We need the inner half of a flying wing's left elevon, the half that the servo drives. Coordinates are x left from the centre line, y aft from the nose and z up from the thrust line, in mm.

It fills the wing's trailing edge from the fixed tail at x = 88 to the outer half at x = 232, which is glued to it. The hinge axis runs from (88, 291.2) to (232, 261) at z = 1.75, and the trailing edge from y = 313 to 283.6. The MH45 wing is about 3.4 mm thick at the hinge and 0.9 at the edge. The wing's rear wall stands 0.45 mm ahead of the axis. Two soft leaves, 10 x 12 x 0.5 mm, join them at x = 113 and 207.

A horn 2.2 mm thick is glued in from below at x = 101.8, with a tenon from y = 291.5 to 297.

It swings 30 degrees up and 24 down. The whole elevon's hinge moment is 0.065 N m, and about half of it comes from the outer half. Make 150 a year, as light as possible.

All the torque enters at the horn, and half of it has to go on through the joint at x = 232. A closed, hollow section carries torque at the least mass, so this is a PLA print with a 0.45 mm skin, standing on its inner end.

One web, 7.2 mm behind the hinge axis, splits the hollow into two cells. At the outer end two tenons reach 6 mm into the neighbour's matching cells, with 0.1 mm for glue. They line up the two halves and carry the torque, so the thin edges don't have to.

Round the horn the elevon is solid for 6 mm of its span, which gives the tenon's slot firm walls. Blocks surround the two hinge slots as well.

The nose begins 0.45 mm behind the axis. It is flat for 1.2 mm of its height and bevelled by 27 degrees above and below. It therefore clears the wing to about 40 degrees, well past the 30 it needs. A gap of 0.8 mm keeps the inner end off the fixed tail.

CAD program (build123d, mm):

```python
"""Left inner elevon."""

import math
from bisect import bisect
from functools import cache
from build123d import *

GLUE = 0.1                  # a side, in glued sockets
SNUG = 0.05                 # a side, where a drive's load passes and nothing may rock
WING_WALL, WEB_THICK, RIB_THICK = 0.45, 0.45, 0.5       # one full bead; ribs are two layers
ROOT_X, PANEL_X, TIP_X = 88, 232, 374.5     # seams
LEAD_Y, CHORD_Z = 153, 1.5
ROOT_CHORD, TIP_CHORD = 160, 101.5
TRAIL_THICK = 0.9
MH45 = [(0, 0, 0), (0.6, 1.1, -0.76), (1.5, 1.9, -1.2), (4.6, 3.5, -2.1), (9.4, 4.86, -2.83), (15.7, 5.86, -3.26),
        (27.6, 6.52, -3.32), (41.6, 6.11, -2.88), (56.6, 4.77, -2.2), (71.4, 2.8, -1.48), (84.8, 1.03, -0.84),
        (94.7, 0.13, -0.36), (100, 0, 0)]


def smooth(points):
    """A fair curve through (station, value) points that never overshoots them."""
    ts, vs = zip(*points)
    steps = [b - a for a, b in zip(ts, ts[1:])]
    rates = [(b - a) / h for a, b, h in zip(vs, vs[1:], steps)]
    inner = [3 * (g + h) / ((g + 2 * h) / p + (2 * g + h) / q) if p * q > 0 else 0
             for p, q, g, h in zip(rates, rates[1:], steps, steps[1:])]
    slopes = [rates[0], *inner, rates[-1]]

    def value(t):
        k = min(max(bisect(ts, t) - 1, 0), len(steps) - 1)
        h, u = steps[k], (t - ts[k]) / steps[k]
        return ((1 + 2 * u) * vs[k] + u * h * slopes[k]) * (1 - u) ** 2 + ((3 - 2 * u) * vs[k + 1] + (u - 1) * h * slopes[k + 1]) * u * u
    return value


section_height = smooth([(-math.sqrt(s / 100), low / 100) for s, _, low in MH45[:0:-1]] + [(math.sqrt(s / 100), up / 100) for s, up, _ in MH45])


def chord(x):
    return ROOT_CHORD + (TIP_CHORD - ROOT_CHORD) * (x - ROOT_X) / (TIP_X - ROOT_X)


def wing_z(x, y, side):
    """Height of the wing's upper (1) or lower (-1) face."""
    share = min((y - LEAD_Y) / chord(x), 1)
    return CHORD_Z + chord(x) * section_height(side * math.sqrt(share)) + side * share * TRAIL_THICK / 2


LAP_LONG = 6
MARK_FIRST, MARK_PITCH, MARK_LONG, MARK_WIDE, MARK_DEEP = 96, 22, 7, 0.4, 0.15
HINGE_ROOT, HINGE_TIP = Vector(ROOT_X, 291.2, 1.75), Vector(TIP_X, 231.2, 1.75)
HINGE_LINE = Plane(HINGE_ROOT, x_dir=HINGE_TIP - HINGE_ROOT, z_dir=(0, 0, 1))
HINGE_GAP, ELEVON_END_GAP, ELEVON_WEB = 0.9, 0.8, 7.2
NOSE_FLAT, NOSE_BEVEL = 0.6, 27     # the elevon's nose clears the wing to 41 degrees
HINGES_AT = (26, 122, 172, 272)
LEAF_WIDE = 10
LEAF_LONG = 12
LEAF_THICK = 0.5
ARM_X = 102.85
ROD_BEND_R = 1
ROD_BEND = 85
ROD_LEG = 1.6
ROD_OFFSET = ROD_BEND_R * (1 - math.cos(math.radians(ROD_BEND))) + ROD_LEG / 2 * math.sin(math.radians(ROD_BEND))
BARREL_ROD = 1.6
HORN_THICK = 2.2
HORN_X = ARM_X + ROD_OFFSET - BARREL_ROD - SNUG - HORN_THICK / 2
HORN_TENON = (291.5, 297)
HORN_TENON_TOP = 1.5


def slab(xs, ys, zs, mode=Mode.ADD):
    """A box between three pairs of faces."""
    with Locations(tuple(sum(pair) / 2 for pair in (xs, ys, zs))):
        Box(*[abs(b - a) for a, b in (xs, ys, zs)], mode=mode)


def prism(plane, corners, start, end, radius=0, grow=0):
    """A polygon on a plane, grown and rounded, and drawn out along the normal."""
    with BuildPart() as part:
        with BuildSketch(plane.offset(start)) as outline:
            Polygon(*corners, align=None)
            if grow:
                offset(amount=grow, kind=Kind.INTERSECTION)
            if radius:
                fillet(outline.vertices(), radius)
        extrude(amount=end - start, dir=plane.z_dir)
    return part.part


def foil(lead, trail, up, height, wall=0, first=0, last=1):
    """A wing section from lead to trail. height(u) is its outline for u from -1 to 1, at u squared of the chord.
    With a wall it is the hollow inside, between the shares first and last of the chord."""
    lead, way, up = Vector(lead), Vector(trail) - Vector(lead), Vector(up)

    def point(u):
        slope = (height(u + 0.01) - height(u - 0.01)) / (0.04 * u * way.length) if wall else 0
        return lead + way * (u * u) + up * (height(u) - math.copysign(wall * math.hypot(1, slope), u))

    def curve(u0, u1, count):
        return Edge.make_spline([point(u0 + (u1 - u0) * k / count) for k in range(count + 1)], parameters=list(range(count + 1)))

    a, b = math.sqrt(first), math.sqrt(last)
    faces = [curve(b, a, 14), Edge.make_line(point(a), point(-a)), curve(-a, -b, 14)] if wall else [curve(b, -b, 32)]
    return Wire([*faces, Edge.make_line(point(-b), point(b))])


def mh45(lead, trail, fullness=1, **hollow):
    length = math.dist(lead, trail)
    return foil(lead, trail, (0, 0, 1), lambda u: fullness * length * section_height(u) + u * abs(u) * TRAIL_THICK / 2, **hollow)


def wing(x0, x1, **hollow):
    """The wing between two span stations as one solid, or its hollow."""
    return Solid.make_loft([mh45((x, LEAD_Y, CHORD_Z), (x, LEAD_Y + chord(x), CHORD_Z), **hollow) for x in (x0, x1)], True)


def upright(y0, y1):
    """A side outline that reaches from skin to skin."""
    return [(y0, -30), (y1, -30), (y1, 30), (y0, 30)]


def along_hinge(corners, start=-20, end=330):
    """A section square to the hinge line, (aft, up) each, drawn out along it."""
    return HINGE_LINE * prism(Plane.YZ, corners, start, end)


def band(front, back, high=15, **stretch):
    return along_hinge([(front, -high), (back, -high), (back, high), (front, high)], **stretch)


def hinges_between(x0, x1):
    return [at for at in HINGES_AT if x0 < HINGE_LINE.from_local_coords((at, 0, 0)).X < x1]


def hinge_blocks(x0, x1):
    return [band(-LEAF_LONG / 2 - 0.9, ELEVON_WEB, start=at - LEAF_WIDE / 2 - 0.9, end=at + LEAF_WIDE / 2 + 0.9) for at in hinges_between(x0, x1)]


def hinge_slots(x0, x1):
    """A leaf that bottoms in both its slots sets the hinge gap."""
    return [band(-LEAF_LONG / 2, LEAF_LONG / 2, LEAF_THICK / 2 + GLUE, start=at - LEAF_WIDE / 2 - 0.2, end=at + LEAF_WIDE / 2 + 0.2)
            for at in hinges_between(x0, x1)]


def underside_mark(a, b):
    """A fine groove from a to b, where a web meets the lower skin."""
    ends = [Vector(x, y, wing_z(x, y, -1) + MARK_DEEP) for x, y in (a, b)]
    way = ends[1] - ends[0]
    return Solid.make_box(way.length, MARK_WIDE, 1, Plane(ends[0] - Vector(0, MARK_WIDE / 2, 0), x_dir=way, z_dir=way.cross(Vector(0, 1, 0))).offset(-1))


def marks_between(x0, x1):
    return [x for x in range(MARK_FIRST, int(x1 - MARK_LONG), MARK_PITCH) if x > x0 + MARK_LONG / 2]


def behind_nose(deep=0):
    """All that lies behind the elevon's bevelled nose, so deep under it."""
    nose, high = HINGE_GAP / 2 + deep, 6
    heel = nose + (high - NOSE_FLAT) * math.tan(math.radians(NOSE_BEVEL))
    return along_hinge([(heel, -high), (45, -high), (45, high), (heel, high), (nose, NOSE_FLAT), (nose, -NOSE_FLAT)])


def elevon_cells(x0, x1, last, play=0):
    """The two hollows of an elevon, ahead of its web and behind it to the share last of the chord; with play, the tenons that fit them."""
    with BuildPart() as cells:
        add(wing(x0, x1, wall=WING_WALL + play, first=0.5, last=last))
        add(behind_nose(RIB_THICK + play), mode=Mode.INTERSECT)
        add(band(ELEVON_WEB - WEB_THICK / 2 - play, ELEVON_WEB + WEB_THICK / 2 + play), mode=Mode.SUBTRACT)
    return cells.part


def elevon(x0, x1, hollow, solids=()):
    with BuildPart() as room:
        add(elevon_cells(*hollow))
        add([*hinge_blocks(x0, x1), *solids], mode=Mode.SUBTRACT)
    with BuildPart() as flap:
        add(wing(x0, x1))
        add(behind_nose(), mode=Mode.INTERSECT)
        add(room.part, mode=Mode.SUBTRACT)
        add(hinge_slots(x0, x1), mode=Mode.SUBTRACT)
        web = HINGE_LINE.from_local_coords((0, ELEVON_WEB, 0))
        on_web = lambda x: (x, web.Y + (x - web.X) * HINGE_LINE.x_dir.Y / HINGE_LINE.x_dir.X)
        add([underside_mark(on_web(x - MARK_LONG / 2), on_web(x + MARK_LONG / 2)) for x in marks_between(max(x0, HORN_X + 30), x1)], mode=Mode.SUBTRACT)
    return flap.part


@cache
def make_left_inner_elevon():
    horn_block = prism(Plane.YZ, upright(280, 315), HORN_X - 3, HORN_X + 3)
    half = HORN_THICK / 2 + GLUE
    with BuildPart() as part:
        add(elevon(ROOT_X + ELEVON_END_GAP, PANEL_X, (ROOT_X + ELEVON_END_GAP + RIB_THICK, PANEL_X - 1, 0.935), [horn_block]))
        add(elevon_cells(PANEL_X - 0.5, PANEL_X + LAP_LONG, 0.915, GLUE))       # two tenons clock the outer half and carry its torque
        slab((HORN_X - half, HORN_X + half), (HORN_TENON[0] - GLUE, HORN_TENON[1] + GLUE), (-5, HORN_TENON_TOP + GLUE), Mode.SUBTRACT)
    return part.part


result = make_left_inner_elevon()
```
